This cross wall closes the front of a combat robot's bay, just behind the spinning weapon. In mm, x runs from the robot's middle to its left, z up from the ground.
- Rails: inner faces at x = ±105, each 9.53 thick. M5 screws enter through both at z = 21.5 and 84.
- Right rail: a through slot 9.93 wide, z 37.8 to 68.2.
- Left rail: two pockets 9.93 wide and 4 deep, z 14.1 to 29.2 and 77.8 to 90.2.
- Floor: top at z = 9.5, with M4 screws from below at x = -70, 0 and 70.
- A belt 9 wide, centred on x = 96, passes through between z = 32 and 76.
- Bay side: a shelf on M3 screws at x = 33.5 and 69.5, z = 83.8. The loaded shelf pulls on them with about 280 N in a hit.
- The lid lies above z = 93.
- Keep it light. One a year.

The wall has to take screws in its ends and bottom edge, so the edge decides the thickness. In 9.53 mm plate an M5 thread leaves 2.3 mm on each side; in 6.35 mm it would leave 0.7 mm. I use 6061-T6, cut by laser, then drilled and tapped.

On the right a tab fills the rail's slot and stops 0.2 mm short of the outer face. On the left the belt runs where a tab would sit. A notch from x = 88 to the end, z 29 to 78, leaves 3.5 mm beside the belt. Above and below it the wall runs on as two tenons, 4 mm long, so the left screws are not alone in shear. Below the lower tenon the end stands back 0.4 mm, so only the tenons' ends bear on the rail.

Triangular windows lighten the web and leave diagonal struts. The M3 threads are blind, 6 mm deep.

The model, in build123d:

```python
"""Front wall, drawn lying flat: the robot's (x, z) are the program's (x, y). The face at the program's z = 0 looks into the bay."""

import math
from build123d import *

RIGHT, LEFT = -1, 1
SIDES = (RIGHT, LEFT)
PLATE = 9.53
NO_10 = 4.83  # 10-32 UNF
PITCH = {3: 0.5, 4: 0.7, NO_10: 0.794, 5: 0.8, 6: 1.0, 8: 1.25}
RAIL_X = 105
BELLY = 9.5  # the rails' lower edges
FLOOR_Z = BELLY  # the floor's top, as the floor hangs below the rails
SLOT_PLAY = 0.4
FRONT_WALL_TOP = 90
FRONT_TAB = (38, 68)
FRONT_WALL_SCREWS = (21.5, 84)
TAB_L = PLATE - 0.2
WALL_THREAD, FLOOR_THREAD, FLOOR_SCREWS = 12, 9, (-70, 0, 70)
TRUSS = [[(23, 59.5, 3), (73, 37, 3), (73, 73, 3)], [(8, 30, 3), (51, 30, 3), (8, 49.5, 3)], [(7.5, 70.5, 2.5), (28, 76.5, 2.5), (7.5, 76.5, 2.5)]]
BELT_NOTCH = (88, 29, 78)  # from x to the left end, z from, to
TENON_Z = 14.3
TENON_L = 4
TENON_EDGE = 0.8
SHELF_AT = (51.5, 57.8)
SHELF_HOLES, SHELF_THREAD = [(-18, 26), (18, 26)], 6


def polar(radius, degrees):
    return Vector(radius, 0).rotate(Axis.Z, degrees)


def tangent(a, b):
    """Where an outline leaves circle a and where it meets circle b."""
    step = Vector(b[:2]) - Vector(a[:2])
    normal = math.degrees(math.atan2(step.Y, step.X) - math.acos((a[2] - b[2]) / step.length))
    return Vector(a[:2]) + polar(a[2], normal), Vector(b[:2]) + polar(b[2], normal), normal


def outline(circles):
    """A face bounded by arcs of the circles and the tangents between them."""
    runs = [tangent(a, b) for a, b in zip(circles, circles[1:] + circles[:1])]
    with BuildSketch() as sketch:
        with BuildLine():
            for (x, y, r), (_, met, arriving), (left, ahead, leaving) in zip(circles, runs[-1:] + runs, runs):
                turn = (leaving - arriving) % 360 - (360 if r < 0 else 0)
                if r:
                    ThreePointArc(met, Vector(x, y) + polar(r, arriving + turn / 2), left)
                Line(left, ahead)
        make_face()
    return sketch.sketch


def flipped(circles, u, v=1, about=0):
    """The outline mirrored across (u = -1) and along (v = -1), and moved along by about."""
    return [(u * x, about + v * y, r) for x, y, r in circles][::u * v]


def tap_drill_depth(d, thread):
    return thread + 2.5 * PITCH[d]


def tapped_hole(d, thread):
    Hole(d / 2, thread)
    Hole((d - PITCH[d]) / 2, tap_drill_depth(d, thread))


def wall_blank(top, tab):
    """A cross wall in (x, z), with a tab at each end."""
    with BuildSketch() as sketch:
        with Locations((0, (FLOOR_Z + top) / 2)):
            Rectangle(2 * RAIL_X, top - FLOOR_Z)
        with Locations((0, sum(tab) / 2)):
            Rectangle(2 * (RAIL_X + TAB_L), tab[1] - tab[0])
    return sketch.sketch


def wall_threads(heights, tenon=0):
    """Tapped holes in a wall's ends and bottom edge: place, outward direction, thread, depth."""
    return ([((side * (RAIL_X + more), z, PLATE / 2), (side, 0, 0), 5, WALL_THREAD + more) for side, more in ((RIGHT, 0), (LEFT, tenon)) for z in heights]
            + [((x, FLOOR_Z, PLATE / 2), (0, -1, 0), 4, FLOOR_THREAD) for x in FLOOR_SCREWS])


def front_wall_blank():
    x0, z0, z1 = BELT_NOTCH
    with BuildSketch() as sketch:
        add(wall_blank(FRONT_WALL_TOP, FRONT_TAB))
        for window in TRUSS:
            for side in SIDES:
                add(outline(flipped(window, side)), mode=Mode.SUBTRACT)
        with Locations((RAIL_X, TENON_Z)):
            Rectangle(TENON_L, FRONT_WALL_TOP - TENON_Z, align=Align.MIN)
            Rectangle(SLOT_PLAY, TENON_Z - FLOOR_Z, align=Align.MAX, mode=Mode.SUBTRACT)  # only the tenons' ends bear on the rail
        with Locations((x0, z0)):
            RectangleRounded(2 * (RAIL_X - x0), z1 - z0, 3, align=Align.MIN, mode=Mode.SUBTRACT)
        fillet(sketch.vertices().group_by(Axis.X)[-1], TENON_EDGE)
    return sketch.sketch


SHELF_SCREWS = [(SHELF_AT[0] + u, SHELF_AT[1] + v) for u, v in SHELF_HOLES]

with BuildPart() as part:
    extrude(front_wall_blank(), PLATE)
    for at, out, d, thread in wall_threads(FRONT_WALL_SCREWS, TENON_L):
        with Locations(Plane(at, z_dir=out)):
            tapped_hole(d, thread)
    with Locations([Plane(at, z_dir=(0, 0, -1)) for at in SHELF_SCREWS]):
        tapped_hole(3, SHELF_THREAD)

result = part.part
```
